A hollow drive shaft in a robot's forearm has the same piece at both ends, 3,000 a year in all, and carries up to 67 N m at 1,490 rpm. Measured from the piece's tip, a gear hub sits at 5 to 42 mm and a 55 × 90 × 18 ball bearing at 42 to 60; a 30 × 42 × 7 bearing sits inside at 10 to 17 for a second shaft, 35 mm thick, that passes right through; and the shaft's S355 tube, 60.3 mm outside with a 54.6 mm socket 32 deep, begins at 74. At the other end of the shaft the tip enters a bought reducer input with a spline of module 1.5 and 34 teeth.

One end needs a hard spline, and the other must take a weld to the tube. Case-hardening steel 16MnCr5 gives both, if the spigot's end is left soft.

- The reducer's spline also drives the gear, so one hob cuts both uses. It is 28 mm long and 54 mm across.
- Behind it a 46.5 mm neck lies below the teeth's roots, and lets the hob run out.
- A circlip groove just ahead of 5 mm traps the gear hub against the bearing.
- The 55 mm seat ends at a 62 mm collar. Both bearing seats are ground after welding, so that weld distortion doesn't reach them.
- The bore is 38 mm, 1.5 mm clear of the inner shaft. It opens to 42 mm for the small bearing, with a circlip groove in front.
- That groove leaves the thinnest wall, 2 mm under the spline; 67 N m gives about 11 MPa there.

The model, in CadQuery:

```python
"""Roll shaft end."""

import math
import cadquery as cq

SLIP = 0.04  # comes off a spigot
PRESS = 0.012
BACKLASH = 0.08  # comes off each tooth

LEAD = 0.5
BEND_BEARING = 266
MODULE, COUNT, SPLINE_END = 1.5, 34, 28
SPLINE_TIP = MODULE * (COUNT + 2)
ROLL_CLIP_BORE = 51
BORE_CLIP_OUTSIDE, BORE_CLIP_WIDTH = 43.2, 1.5
ROLL_COLLAR = 74
ROLL_SOCKET = 54.6
SPIGOT_LENGTH = 30
ROLL_TIP = 256

LENGTH = ROLL_COLLAR + SPIGOT_LENGTH
SEAT = 55 + PRESS
SPIGOT = ROLL_SOCKET - SLIP
COUNTERBORE = 42 - PRESS
BORE = 38
GROOVE_END = BEND_BEARING - ROLL_TIP
GROOVE_START = GROOVE_END - BORE_CLIP_WIDTH - 0.1


def polar(radius, angle):
    return radius * math.cos(math.radians(angle)), radius * math.sin(math.radians(angle))


def flank(module, count, radius, backlash):
    """Half the angle, in degrees, that an involute tooth fills at this radius."""
    pressure = math.radians(20)
    roll = math.acos(min(module * count / 2 * math.cos(pressure) / radius, 1))
    return math.degrees((math.pi / 2 - backlash / module) / count + math.tan(pressure) - pressure - math.tan(roll) + roll)


def hob(module, count, length, addendum=1.1, dedendum=1.25, backlash=BACKLASH):
    """The gaps between the spline teeth, as a ring around the whole wheel."""
    pitch = module * count / 2
    root, tip = pitch - dedendum * module, pitch + addendum * module
    foot = pitch * math.cos(math.radians(20))
    middle = (foot + tip) / 2
    at_foot, at_middle, at_tip = (flank(module, count, r, backlash) for r in (foot, middle, tip))
    step = 360 / count

    gaps = cq.Workplane("XY").circle(module * (count + 2) / 2 + 1).moveTo(*polar(root, at_foot - step))
    for k in range(count):
        angle = k * step
        gaps = (
            gaps.lineTo(*polar(root, angle - at_foot))
            .lineTo(*polar(foot, angle - at_foot))
            .threePointArc(polar(middle, angle - at_middle), polar(tip, angle - at_tip))
            .lineTo(*polar(tip, angle + at_tip))
            .threePointArc(polar(middle, angle + at_middle), polar(foot, angle + at_foot))
            .lineTo(*polar(root, angle + at_foot))
        )
    return gaps.close().extrude(length)


# (diameter, z) from the low end
outside = [
    (SPLINE_TIP - 2 * LEAD, 0),
    (SPLINE_TIP, LEAD),
    (SPLINE_TIP, 2.9),
    (ROLL_CLIP_BORE, 2.9),
    (ROLL_CLIP_BORE, 5),
    (SPLINE_TIP, 5),
    (SPLINE_TIP, SPLINE_END),
    (46.5, SPLINE_END),
    (46.5, 42),
    (SEAT - 0.4, 42),
    (SEAT, 42.2),
    (SEAT, 60),
    (62 - 2 * LEAD, 60),
    (62, 60 + LEAD),
    (62, ROLL_COLLAR - LEAD),
    (62 - 2 * LEAD, ROLL_COLLAR),
    (SPIGOT, ROLL_COLLAR),
    (SPIGOT, LENGTH - LEAD),
    (SPIGOT - 2 * LEAD, LENGTH),
]
inside = [
    (COUNTERBORE + 2 * LEAD, 0),
    (COUNTERBORE, LEAD),
    (COUNTERBORE, GROOVE_START),
    (BORE_CLIP_OUTSIDE, GROOVE_START),
    (BORE_CLIP_OUTSIDE, GROOVE_END),
    (COUNTERBORE, GROOVE_END),
    (COUNTERBORE, 17),
    (BORE + 2 * LEAD, 17),
    (BORE, 17 + LEAD),
    (BORE, LENGTH - LEAD),
    (BORE + 2 * LEAD, LENGTH),
]

blank = (
    cq.Workplane("XZ")
    .polyline([(d / 2, z) for d, z in outside + inside[::-1]])
    .close()
    .revolve(360, (0, 0), (0, 1))
)

result = blank.cut(hob(MODULE, COUNT, SPLINE_END))
```
